Design the guide in which a knee pivot's post slides up and down. There is one on each side of a training chair, so 1,200 a year.

Datum is the pivot axis at its lowest setting; distances "down" run along the post. The post is a 35 mm square tube, 315 mm long, leaning 20° with its top forward. It rises 105 mm and is clamped by hand from the front, through M8 weld nuts with 10.3 mm spigots.

Behind it stands the front leg, whose vertical front face is 125 mm aft of the axis. A 40 mm square seat rail meets the guide's rear, centred 88 mm vertically below the axis. The guide is welded to both.

A pivot housing of 48 mm diameter tops the post, and a hand must fit beneath it. The lever bends the post sideways by about 50 N m.

A 40 x 40 x 2 mm tube in S235 has a 36 mm bore, which leaves the 35 mm post 1 mm to slide. The knobs take up that play fore and aft by pressing the post against the rear wall. Sideways only their friction and the lower knob's 5.5 mm dog point, loose in a 6 mm hole in the post, hold it, so at the top setting the lever's load can tilt the post by up to 1 mm in 138 mm, or 0.4°.

The socket starts 72 mm down, 48 mm under the housing at its lowest, which leaves room for a hand. With the post fully up, its end is 210 mm down and 138 mm is still inside to resist the 50 N m.

That end also fixes the knobs. The nut holes, 10.5 mm in the front wall only, are at 105 and 195 mm, so both still press on the post at the top setting.

The lower end is cut along the leg's front face, at 20° to the tube. This gives a long seam for welding. It's too flat a cut for our saw, so it is milled on an angle fixture. Ending the tube at 414 mm trims off the thin tip.

The model, in CadQuery:

```python
"""Socket."""

import cadquery as cq

TUBE = 40
CORNER = 3
WALL = 2  # of the frame and lever tubes
WELD_NUT_HOLE = 10.5
FRONT_Y = -280
KNEE_Y = -425
SLANT = 20
SOCKET_TOP, SOCKET_END, POST_KNOBS = 72, 414, (105, 195)
LEG_GAP = FRONT_Y - TUBE / 2 - KNEE_Y


def square_bar(size, corner, start, end):
    """Bar along z with rounded corners."""
    return (
        cq.Workplane("XY", origin=(0, 0, start))
        .rect(size, size)
        .extrude(end - start)
        .edges("|Z")
        .fillet(corner)
    )


bore = square_bar(TUBE - 2 * WALL, CORNER - WALL, -SOCKET_END, -SOCKET_TOP)

# Weld nut holes, through the -y wall only
holes = (
    cq.Workplane("XZ", origin=(0, -TUBE / 2, 0))
    .pushPoints([(0, -z) for z in POST_KNOBS])
    .circle(WELD_NUT_HOLE / 2)
    .extrude(-TUBE / 2)
)

# Everything below the slanted end
slanted_end = (
    cq.Workplane("XY")
    .transformed(rotate=(90 - SLANT, 0, 0))
    .transformed(offset=(0, 0, -LEG_GAP))
    .rect(2 * TUBE, 3 * SOCKET_END)
    .extrude(-2 * TUBE)
)

result = (
    square_bar(TUBE, CORNER, -SOCKET_END, -SOCKET_TOP)
    .cut(bore)
    .cut(holes)
    .cut(slanted_end)
)
```
